This is the last thing to touch the floor behind a scrubbing machine. It wipes up the film of water and holds it where suction can take it, so the floor is dry to walk on.

- It is clamped on the convex side of a steel wall: 863 mm radius, 1,068 mm chord. The wall hangs from a beam that overhangs it by 5 mm. The beam's underside is the datum.
- Six M5 screws hold it, 15 mm below the datum, at 19, 56 and 94% of the half arc on both sides. A strap outside it ends 30 mm below the datum.
- The floor is 54 mm below the datum, set by support wheels.
- Speed up to 1.8 m/s, on wet concrete and tile, with detergent.
- The operator changes it on site and wants long use from each piece.
- 300 a year for new machines.

A wiping blade must lie over and trail on one edge. This one ends 60 mm below the beam, 6 mm deeper than the floor, so it always bends. Below the strap 30 mm are free, 7.5 times its 4 mm thickness, which lets it bend softly and follow joints.

Natural rubber suits the constant rubbing on wet floors. The lower edge has no notches: any gap would leave a streak and let in air.

The blade is 59 mm high, which leaves 1 mm under the beam, and its thickness fits below the 5 mm overhang. It is cut with a knife from flat sheet, its holes are punched, and it is curved to the wall; a laser would char the edges that wipe; on an 863 mm radius the rubber stretches by only about 0.2%. The six 5.5 mm holes are symmetrical about the middle, so the operator can turn the blade round and wear its second edge.

The part in FreeCAD (millimetres):

```python
"""Rear blade. z = 0 is its lower edge; the datum, the beam's underside, lies at z = 60. The machine drives toward -y."""

import math
import FreeCAD as App
import Part
from FreeCAD import Vector

BLADE_HALF, BLADE_ARCS = 534, ((1524, 1368), (1577, 1392))  # y of the front and rear wall's blade face, in the middle and at the tips
BEAM_Z = 60
BLADE_T = 4
STRAP_Z = 45
STRAP_SCREWS = (-0.94, -0.56, -0.19, 0.19, 0.56, 0.94)  # shares of the half arc
UP = Vector(0, 0, 1)


def sin(angle):
    return math.sin(math.radians(angle))


def cos(angle):
    return math.cos(math.radians(angle))


def at(point, way=UP):
    """A place whose z points that way."""
    return App.Placement(Vector(*point), App.Rotation(UP, Vector(*way)))


def drill(piece, places, d, depth, above=1):
    """Holes in the piece, down from each place."""
    hole = Part.makeCylinder(d / 2, depth + above, Vector(0, 0, -depth))
    return piece.cut([hole.transformed(place.toMatrix()) for place in places])


def ring_of(centre, d, angles):
    return [(centre[0] + d / 2 * cos(a), centre[1] + d / 2 * sin(a)) for a in angles]


def blade_arc(row):
    """Centre, radius and half angle of the front (0) or rear (1) blade face, and which way is out of the beam."""
    middle, tip = BLADE_ARCS[row]
    radius = (BLADE_HALF ** 2 + (middle - tip) ** 2) / (2 * (middle - tip))
    return (0, middle - radius), radius, math.degrees(math.asin(BLADE_HALF / radius)), 2 * row - 1


def blade_spots(row, shares, out, z):
    centre, radius, half, way = blade_arc(row)
    return [at((*ring_of(centre, 2 * (radius + way * out), [90 + half * s])[0], z), (way * cos(90 + half * s), way * sin(90 + half * s), 0)) for s in shares]


def between_arcs(first, second):
    """The face between two arcs, each through three points."""
    a, b = ([place.Base for place in arc] for arc in (first, second))
    return Part.Face(Part.Wire([
        Part.Arc(*a).toShape(),
        Part.LineSegment(a[2], b[2]).toShape(),
        Part.Arc(*b[::-1]).toShape(),
        Part.LineSegment(b[0], a[0]).toShape(),
    ]))


row = 1
out = 0
t = BLADE_T
low = 0
high = BEAM_Z - 1
d = 5.5

strip = between_arcs(*(blade_spots(row, (-1, 0, 1), o, low) for o in (out, out + t))).extrude(UP * (high - low))
strip = drill(strip, blade_spots(row, STRAP_SCREWS, out + t, STRAP_Z), d, t + 1)

result = strip
Part.show(result)
```
